Two of these walls hold a desktop robot's body together and are also its feet; 3,000 are needed a year, and one design should fit left and right. Take heights from the table and depths from the wall's middle. Floor and top, 3 mm plates centred at heights 4.5 and 67.5 mm, each push in two 8 mm tabs at depths ±18 and hold a captive M3 nut at depth 0. Front and rear walls, 3 mm thick, come in at depths ±29.5 with one 12 mm tab at height 36. Add-on boards 30 mm square, each on two M3 screws 20 mm apart, must fit at several places on a 10 mm pitch round height 37. A hand on the robot loads one wall with up to 42 N. Children handle the edges.

I cut the wall by laser from 3 mm birch plywood, 68 × 72 mm. That size comes from the slots: each is 3.25 mm wide for a 3 mm sheet, and 2.9 mm of wood has to remain outside it. The same rim lifts the floor 3 mm, so the robot stands on two straight edges and not on the nuts, which stick out below the floor.

Slots are 0.25 mm larger than their tabs both ways. Two 3.4 mm holes at depth 0 take the screws that pull floor and top against the wall, and those trap the front and rear.

For the add-on boards there is a 5 × 5 field of 3.5 mm square holes at 10 mm pitch, centred at height 37. It stays 6 mm clear of the front and rear slots. The wall is flat and cut right through, so one shape serves both sides. Corners are rounded to 2 mm for hands.

The model, in FreeCAD:

```python
"""Body side, lying flat: x is depth and y is height, both from the wall's middle, which is 36 mm above the table."""

import FreeCAD as App
import Part
from FreeCAD import Vector

PLY = 3  # birch plywood
PLAY = 0.25  # a slot is this much larger than its tab: it takes a sheet 8% thick
RIM = 3  # walls stand this far past the plates that they hold
CORNER = 2  # corners that hands meet
TAB = 8  # tabs of floor and top
PANEL_TAB = 12  # tabs of body front and rear
BOLT_HOLE = 3.4  # clearance for M3
GRID, GRID_HOLE = 10, 3.5  # square holes that take M3
BODY_H = 72
BODY_D = 68
PANEL_Y = BODY_D / 2 - RIM - PLY / 2  # front and rear, from the middle
PLATE_Z = BODY_H / 2 - RIM - PLY / 2  # floor and top, from the middle
BODY_TAB_PITCH = 36
SIDE_GRID = (5, 5)  # columns and rows
SIDE_GRID_Z = 37


def places(dx, dy, columns, rows, y=0):
    """Points of a grid with its middle at (0, y)."""
    return [
        Vector((i - (columns - 1) / 2) * dx, y + (j - (rows - 1) / 2) * dy, 0)
        for i in range(columns)
        for j in range(rows)
    ]


def cutter(length, width):
    """Box around the z axis that reaches past both faces of the sheet."""
    return Part.makeBox(length, width, PLY + 2, Vector(-length / 2, -width / 2, -1))


def slots(points, width, rotation=0):
    """Slots for tabs of this width, lying along x unless turned."""
    slot = cutter(width + PLAY, PLY + PLAY)
    slot.rotate(Vector(0, 0, 0), Vector(0, 0, 1), rotation)
    return [slot.translated(p) for p in points]


def holes(points, d):
    return [Part.makeCylinder(d / 2, PLY + 2, p - Vector(0, 0, 1)) for p in points]


def grid(columns, rows, y=0):
    hole = cutter(GRID_HOLE, GRID_HOLE)
    return [hole.translated(p) for p in places(GRID, GRID, columns, rows, y)]


side = Part.makeBox(BODY_D, BODY_H, PLY, Vector(-BODY_D / 2, -BODY_H / 2, 0))
side = side.makeFillet(CORNER, [e for e in side.Edges if e.BoundBox.ZLength > PLY / 2])
side = side.cut(
    slots(places(BODY_TAB_PITCH, 2 * PLATE_Z, 2, 2), TAB)
    + slots(places(2 * PANEL_Y, 0, 2, 1), PANEL_TAB, rotation=90)
    + holes(places(0, 2 * PLATE_Z, 1, 2), BOLT_HOLE)
    + grid(*SIDE_GRID, y=SIDE_GRID_Z - BODY_H / 2)
)

result = side
Part.show(result)
```
